The nut of a hand-cranked screw jack has to carry 3.4 kN along a greased steel Tr18 × 3 screw. It sits inside a square steel tube with a 30 mm opening and must neither turn nor slide there.

Four flat-pointed M8 set screws come through the tube's walls, one from each side, all at one height. Use that height as the datum. The screws' tips can reach inward to 11.5 mm from the axis.

With the jack closed, a thrust washer on the screw lies 22.5 mm above the datum, and it must not be touched. A stop washer on the screw's lower end, 25 mm across, lies 268 mm below the datum. It has to meet the nut after exactly 250 mm of lift. A full lift takes 83 turns, a few times a week. We make 1,000 jacks a year, each with one nut.

Sliding under load against a steel screw calls for bronze; I use phosphor bronze, turned and tapped in one chucking so that the thread is true to the outside.

The stop washer fixes the lower face: 268 − 250 = 18 mm below the datum. Making the nut symmetrical gives 36 mm of length and leaves 4.5 mm under the thrust washer. That is 12 turns of thread, and the pressure is 3,430 / (π × 16.5 × 1.5 × 12) = 3.7 MPa, low enough for a greased, hand-turned screw.

The outside is 29.6 mm, a loose fit in the tube, with a chamfer at the lower end to start it. Four flat-bottomed pockets, 8.2 mm wide and 3.3 mm deep, take the set screws. Each carries 860 N. Its point tapers over the last 1.25 mm, so it bears on 8 × 2.05 mm, with 52 MPa, which the bronze stands. The nut's thread is 18.5 mm across its grooves, so behind each pocket 2.25 mm of bronze remain.

CAD program (build123d, mm):

```python
"""Jack nut. Four set screws, sunk in the tube's walls, stand in its pockets. Z = 0 is its lower face, 18 mm below the screws' height."""

import math
from build123d import *

INNER_A = 40
INNER_WALL = 5
SCREW_D = 18
NUT_L, NUT_SCREW_L, NUT_SCREW_ANGLES = 36, 8, (0, 90, 180, 270)  # the nut lies under the thrust washer, inside the tube
SUB = Mode.SUBTRACT


def polar(r, angle):
    return r * math.cos(math.radians(angle)), r * math.sin(math.radians(angle))


def outline(points, plane=Plane.XY):
    """A closed sketch through points; a third number is the radius of the arc that ends there (+ clockwise)."""
    with BuildSketch(plane) as sketch:
        with BuildLine():
            for a, b in zip(points, [*points[1:], points[0][:2]]):
                if len(b) == 3:
                    RadiusArc(a[:2], b[:2], b[2])
                else:
                    Line(a[:2], b)
        make_face()
    face = sketch.sketch.face()
    return face if face.normal_at().dot(plane.z_dir) > 0 else -face


def turned(profile):
    """Revolves an outline of (radius, z) about Z."""
    revolve(outline(profile, Plane.XZ), Axis.Z)


def bit(at, along, d, depth, sink=0):
    """The room of a hole from at, with a 90 degree countersink if it has one."""
    mouth = [(sink / 2, 0), (d / 2, (sink - d) / 2)] if sink else [(d / 2, 0)]
    with BuildPart() as room:
        turned([(0, 0), *mouth, (d / 2, depth), (0, depth)])
    return Plane(at, z_dir=along) * room.part


def drill(at, along, d, depth, sink=0):
    add(bit(at, along, d, depth, sink), mode=SUB)


def radial(r, angle, z):
    """Place and direction of a hole that runs in toward Z."""
    return (*polar(r, angle), z), (*polar(-1, angle), 0)


NUT_R = INNER_A / 2 - INNER_WALL - 0.2
NUT_OUTSIDE = [(NUT_R - 1, 0), (NUT_R, 1), (NUT_R, NUT_L)]
NUT_SCREW_R = INNER_A / 2 - 0.5
NUT_POCKET = 8.2
NUT_POCKET_DEPTH = NUT_R - NUT_SCREW_R + NUT_SCREW_L

with BuildPart() as nut:
    turned([(SCREW_D / 2, 0), *NUT_OUTSIDE, (SCREW_D / 2, NUT_L)])
    for angle in NUT_SCREW_ANGLES:
        drill(*radial(NUT_R, angle, NUT_L / 2), NUT_POCKET, NUT_POCKET_DEPTH)

result = nut.part
```
